- Rolling element of a linear guide. It carries load between two flat, hardened steel raceways 5 mm apart, then returns unloaded through a plastic passage.
- Load: up to 5,900 N, with a contact stress of at most 4,000 MPa. The raceways tilt slightly as the legs of the guide spread.
- Loaded rows: side walls 8.9 mm apart. Bevels at 45° cross the passage's corners, 4.43 mm from its centre, and must hold the roller without jamming it.
- Return: passage 5.3 × 9.05 mm, with half turns of 9.75 mm mean radius.
- Rollers push on each other directly, in grease, at up to 50 m/min.
- 5.6 million a year.

At 5.6 million a year the roller is headed from 100Cr6 wire with its chamfers already formed, then hardened and ground on its diameter and ends.

It is 5 mm in diameter and 8.8 mm long, which leaves 0.1 mm of end play between the walls and keeps it square. Chamfers of 0.7 mm put its corners 4.38 mm from the centre, just inside the bevels at 4.43. Chamfers of 0.5 mm would reach 4.53 and jam.

When the raceways tilt, a straight cylinder would load its edges. The last 2 mm at each end of the contact line therefore fall away by 0.02 mm in a tangent arc. This leaves 3.4 mm straight, and with half of each crown 5.4 mm. At 5,900 N that is 1,090 N/mm and about 3,960 MPa, so there is no length to spare.

The part in OpenSCAD (millimetres):

```openscad
// Roller.

$fn = 96;

roller_d = 5;
roller_l = 8.8;
roller_chamfer = 0.7;
crown_l = 2;
crown_drop = 0.02;  // takes the load off the rollers' edges when the legs spread
contact_l = roller_l - 2 * roller_chamfer;

radius = roller_d / 2;
end = roller_l / 2;
edge = contact_l / 2;

// The crown's arc leaves the cylinder tangentially
crown_start = edge - crown_l;
crown_rise = crown_l + crown_drop;
crown_r = (pow(crown_rise, 2) + pow(crown_drop, 2)) / (2 * crown_drop);
crown_angle = asin(crown_rise / crown_r);
crown_steps = 8;

module half_profile() {
    crown = [
        for (i = [0 : crown_steps])
            let (a = crown_angle * i / crown_steps)
            [radius - crown_r * (1 - cos(a)), crown_start + crown_r * sin(a)]
    ];
    polygon(concat(
        [[0, 0], [radius, 0]],
        crown,
        [[radius - roller_chamfer, end], [0, end]]
    ));
}

module roller() {
    rotate_extrude()
        union() {
            half_profile();
            mirror([0, 1]) half_profile();
        }
}

roller();
```
